Torque passes from a car's clutch disc to the gearbox shaft through this part: 310 Nm in use, and 410 Nm when the clutch slips. The shaft has a spline of 23 teeth, about 24 mm across, and the part must slide on it. The disc is spring steel, 1.6 mm thick, with a 36.2 mm centre hole and six holes for 6 mm rivets on a 52 mm circle. On the gearbox side, the part's end reaches into a ring of 39 mm bore. It runs dry, among friction dust. One is needed per car, 60,000 a year.

Spline, rivet holes and steps all lie along one axis, so the hub can be pressed and sintered in steel, with no broaching. At this volume that pays for the tool. It is blackened against rust.

A 36 mm barrel passes the 39 mm ring with 1.5 mm all round. Its short end fills the disc's thickness and centres it. A flange of 72 mm, 5 mm thick, backs the disc round the rivets. At 410 Nm each rivet carries 410,000 / (26 × 6) = 2.6 kN, or 93 MPa in shear.

The hub is 25.8 mm long. A 3 mm counterbore at the gearbox end leaves 22.8 mm of spline. With teeth 1.7 mm deep, all bearing, the flanks carry about 40 MPa at 410 Nm.

The part in CadQuery (millimetres):

```python
"""Clutch hub. The spline of 23 teeth fits the gearbox's input shaft."""

import cadquery as cq

FRICTION = 38
FACING_T = 3.2
DISC_T = 1.6
HUB_D = 36
HUB_Z, HUB_FLANGE, HUB_FLANGE_D, HUB_END = FRICTION + FACING_T, 5, 72, 67

hub = (
    cq.Workplane("XY", origin=(0, 0, HUB_Z))
    .circle(HUB_D / 2)
    .extrude(DISC_T)
    .faces(">Z")
    .workplane()
    .circle(HUB_FLANGE_D / 2)
    .extrude(HUB_FLANGE)
    .faces(">Z")
    .workplane()
    .circle(HUB_D / 2)
    .extrude(HUB_END - HUB_Z - DISC_T - HUB_FLANGE)
)

tooth = (
    cq.Workplane("XY")
    .polyline([(10, -1.05), (12.2, -0.4), (12.2, 0.4), (10, 1.05)])
    .close()
    .extrude(70)
    .val()
)
teeth = cq.Workplane("XY").polarArray(0, 0, 360, 23).eachpoint(lambda loc: tooth.moved(loc))
spline = cq.Workplane("XY").circle(10.5).extrude(70).union(teeth)

recess = cq.Workplane("XY", origin=(0, 0, HUB_END - 3)).circle(25 / 2).extrude(3)
rivet_holes = cq.Workplane("XY").polarArray(26, 0, 360, 6).circle(6.2 / 2).extrude(70)

result = hub.cut(spline).cut(recess).cut(rivet_holes)
```
